We need the small pulley for a concrete mixer's belt drive. Distances are from the motor's mounting face, along its shaft.

The shaft is 11 mm in diameter and 40 mm long, with a flat 1 mm deep from 4 mm outward. A spigot stands 2.5 mm out from the face. The belt is a ten-rib PJ section (rib pitch 2.34 mm, ribs 1.8 mm high) and its middle must run at 29 mm. A back plate at 61 mm limits the room.

The motor turns at 2,800 rpm. The belt's other pulley has an effective diameter of 223.6 mm and should turn at 250 to 300 rpm. The torque here is about 1.2 N·m. The drive is enclosed, though the air is damp. The pulley must come off for service. 3,000 a year.

For 250 to 300 rpm the diameter must lie between 20 and 24 mm. I take 22 mm, which gives 2,800 × 22/223.6 = 275 rpm. The belt then pulls with 1.2/0.011 = 110 N.

At this size there is little metal between grooves and bore: 3.3 mm under grooves 2.2 mm deep. Steel carries that easily, and free-cutting 11SMnPb30 turns cleanly to the ten fine grooves. Zinc plating deals with the damp.

A set screw has no place among the grooves, so a 25 mm collar, 12 mm long, stands on the motor's side. An M6 screw in its middle bears on the shaft's flat and comes out for service. The grooved part is 26 mm long for a belt 23.4 mm wide. The whole pulley runs from 4 to 42 mm, clear of the spigot by 1.5 mm.

The model, in CadQuery:

```python
"""Motor pulley. z = 0 is the belt's middle, 29 mm from the motor's mounting face; z runs toward the motor."""

from math import radians, tan
import cadquery as cq

motor_shaft_d = 11
ribs = 10
rib_pitch = 2.34
rib_angle = 40
small_d, small_l, small_hub_d, small_hub_l, groove_h, set_screw_at = 22, 26, 25, 12, 2.2, 32

rib_places = [(k - (ribs - 1) / 2) * rib_pitch for k in range(ribs)]
rib_half = rib_pitch / 2 - 0.1
rib_slope = tan(radians(rib_angle / 2))


def vees(radius, depth):
    """The flanks of the grooves for the belt's ribs, below a radius."""
    return [(radius - d, z + s * (rib_half - d * rib_slope)) for z in rib_places for s, d in ((-1, 0), (-1, depth), (1, depth), (1, 0))]


r, low, top = small_d / 2, -small_l / 2, small_l / 2 + small_hub_l
pulley = (
    cq.Workplane("XZ")
    .polyline([(motor_shaft_d / 2, low), (r - 0.5, low), (r, low + 0.5), *vees(r, groove_h), (r, small_l / 2),
               (small_hub_d / 2, small_l / 2), (small_hub_d / 2, top), (motor_shaft_d / 2, top)])
    .close()
    .revolve(360, (0, 0, 0), (0, 1, 0))
)
set_screw = cq.Workplane("XZ", origin=(0, 0, low + set_screw_at)).circle(3).extrude(small_hub_d)  # M6

result = pulley.cut(set_screw)
```
